- Joins the gear of a robot's vertical axis to the link above, and measures the torque between them.
- Datum: the gear's output face, z up.
- Gear: recess of 72, 3 deep; a 104 circle with twenty places, of which those at 0° and 180° hold 8 mm pins and eighteen hold M8 screws. The output ring is 160 across.
- Link: seats at z = 16 on a 174 pilot, with twelve M8 on 156 (first at 15°), a 6 mm dowel at 180° and an O-ring of 1.5 cord.
- A lip seal runs on the 174 rim, from z = 5 to 12.
- Cables need a free bore of 46. They run in a sleeve from the gear's side, whose lip, 56 across, the part holds down at z = -2.8.
- A circuit board stands on three M3 pillars at radius 30, at 90°, 180° and 270°.
- Four foil gauge bridges, 6 × 4, must see torque but little tilt.
- Loads: 1,240 N m rated torque, 1,900 peak, with up to 1,900 N m of tilt when the next axis peaks.
- The shop can't harden steel.

Tilt can be as large as torque here, so the two need separate paths. Between inner and outer flange I leave eight blades, 8 wide and 14 tall, and four webs only 1 mm thick. Pockets of equal depth from both faces put the webs in the blades' neutral plane, where tilt hardly strains them. The gauges go there.

Taking the blades as 11 mm beams held at both ends, tilt gives 7,110 N × 5.5 / 261 mm³ = 150 MPa. Peak torque gives 3,680 N × 5.5 / 149 mm³ = 136 MPa. Together that is about 290 MPa, which suits 42CrMo4 bar bought already quenched and tempered. Roots of 2.5 mm radius ease the corners.

The disc is turned, which also makes the seal's running rim, then drilled and milled. The outer flange is relieved by 2 mm, so it can't rub on the gear's output ring.

CAD program (FreeCAD, mm):

```python
"""Swing torque sensor. The gear drives the inner flange and the outer one carries the next link; the webs between them are gauged. The gear's output face lies at z = 32 here, not at 0."""

import math
import FreeCAD as App
import Part
from FreeCAD import Vector

PITCH = {3: 0.5, 4: 0.7, 5: 0.8, 6: 1, 8: 1.25, 16: 2}
TAP_DRILL = {3: 2.5, 4: 3.3, 5: 4.2, 6: 5, 8: 6.8, 16: 14}
CLEARANCE = {3: 3.4, 4: 4.5, 5: 5.5, 6: 6.6, 8: 9, 16: 18, 20: 24}
PILOT_PLAY = 0.04
LINK_PLAY = 0.15
PRESS_FIT, DOWEL_PLAY = 0.02, 0.02  # in reamed holes
pilot_d = 72
sleeve_od, sleeve_wall = 50, 2
out_z, sensor_t, relief = 32, 16, 2
bolts, out_screw = 12, (8, 25)
out_pcd, out_places, out_pins = 104, 20, 2
sensor_d, spoke_r, blade = 174, 64.5, 8
link_pcd, link_screw, dowel = 156, (8, 40), (6, 20)
HUB_PIN = (8, 24)  # at J1 and J2 two pins key the sensor to the gear; the 18 screws between them hold 2500 N m by friction alone
PILOT_H = 3
BLADE_ANGLES, WEB_ANGLES = [turn + side * 15 for turn in range(0, 360, 90) for side in (-1, 1)], range(45, 360, 90)
SPOKE_LENGTH, SPOKE_ROOT, WEB_W, WEB_T, WEB_POCKET, BORE_ROUND = 11, 2.5, 5, 1, 12, 2
top = out_z + sensor_t  # the next link seats here
cable_bore = sleeve_od - 2 * sleeve_wall
LINK_GROOVE = (2, 1.15)
STANDOFF_STUD = 6
STANDOFF_R = 30
STANDOFF_ANGLES = (90, 180, 270)
Z = Vector(0, 0, 1)


def polar(r, angle):
    return r * math.cos(math.radians(angle)), r * math.sin(math.radians(angle))


def circle_of(d, count, start=None):
    """Places on a bolt circle, by default half a step off the x axis."""
    return [polar(d / 2, (180 / count if start is None else start) + k * 360 / count) for k in range(count)]


def hub_pins():
    return circle_of(out_pcd, out_pins, 0)


def hub_screws():
    """The places on a gear's output that the pins leave free."""
    return [spot for spot in circle_of(out_pcd, out_places, 0) if spot not in hub_pins()]


STANDOFFS = [polar(STANDOFF_R, angle) for angle in STANDOFF_ANGLES]


def chamfered(points, *which, size):
    """The half section with the numbered corners chamfered."""
    out = []
    for k, p in enumerate(points):
        neighbours = (points[k - 1], points[(k + 1) % len(points)])
        out += [tuple(p[i] + (q[i] - p[i]) * size / math.dist(p, q) for i in (0, 1)) for q in neighbours] if k in which else [p]
    return out


def holes(z, spots, d, depth):
    """Cylinders to cut away, down from the height z."""
    return [Part.makeCylinder(d / 2, depth, Vector(x, y, z - depth)) for x, y in spots]


def blind_threads(z, spots, m, depth):
    return holes(z, spots, TAP_DRILL[m], depth + 2 * PITCH[m]) + holes(z, spots, m, depth)


def torque_sensor_section():
    bore, pilot, hub, rim = cable_bore / 2, (pilot_d - PILOT_PLAY) / 2, spoke_r - SPOKE_LENGTH / 2 - 1, (sensor_d - LINK_PLAY) / 2
    groove_r, groove_z = sensor_d / 2 - LINK_GROOVE[0], top - LINK_GROOVE[1]
    points = chamfered([(bore, out_z - PILOT_H + 0.2), (pilot, out_z - PILOT_H + 0.2), (pilot, out_z), (hub, out_z), (hub, out_z + relief), (rim, out_z + relief),
                        (rim, groove_z), (groove_r, groove_z), (groove_r, top), (bore + BORE_ROUND, top), (bore, top - BORE_ROUND)], 1, 6, size=0.3)
    corners = [Vector(r, 0, z) for r, z in points]
    lines = Part.makePolygon([corners[-1]] + corners[:-1])
    inset = BORE_ROUND * (1 - math.sqrt(0.5))
    arc = Part.Arc(corners[-2], Vector(bore + inset, 0, top - inset), corners[-1])
    return Part.Face(Part.Wire(lines.Edges + [arc.toShape()]))


def sensor_windows():
    base = Vector(0, 0, top - sensor_t)
    ring = Part.makeCylinder(spoke_r + SPOKE_LENGTH / 2, sensor_t, base).cut(Part.makeCylinder(spoke_r - SPOKE_LENGTH / 2, sensor_t, base))
    ring = ring.rotated(Vector(), Z, WEB_ANGLES[0])  # keeps the seams inside a web
    spokes = []
    for angle in (*BLADE_ANGLES, *WEB_ANGLES):
        width = WEB_W if angle in WEB_ANGLES else blade
        spoke = Part.makeBox(2 * SPOKE_LENGTH, width, sensor_t + 2, Vector(spoke_r - SPOKE_LENGTH, -width / 2, base.z - 1))
        spokes.append(spoke.rotated(Vector(), Z, angle))
    windows = ring.cut(spokes)
    return [window.makeFillet(SPOKE_ROOT, [e for e in window.Edges if e.BoundBox.ZLength > sensor_t / 2]) for window in windows.Solids]


web_spots = [polar(spoke_r, angle) for angle in WEB_ANGLES]
web_depth = (sensor_t - relief - WEB_T) / 2

sensor = torque_sensor_section().revolve(Vector(), Z, 360)
for z in (top, out_z + relief + web_depth):
    sensor = sensor.cut(holes(z, web_spots, WEB_POCKET, web_depth))
sensor = sensor.cut(sensor_windows())
sensor = sensor.cut(holes(top, hub_screws(), CLEARANCE[out_screw[0]], sensor_t))
sensor = sensor.cut(holes(top, hub_pins(), HUB_PIN[0] + DOWEL_PLAY, sensor_t))
sensor = sensor.cut(holes(top, circle_of(link_pcd, bolts), link_screw[0], sensor_t))
sensor = sensor.cut(holes(top, [(-link_pcd / 2, 0)], dowel[0] - PRESS_FIT, sensor_t))
sensor = sensor.cut(blind_threads(top, STANDOFFS, 3, STANDOFF_STUD + 1))

result = sensor
Part.show(result)
```
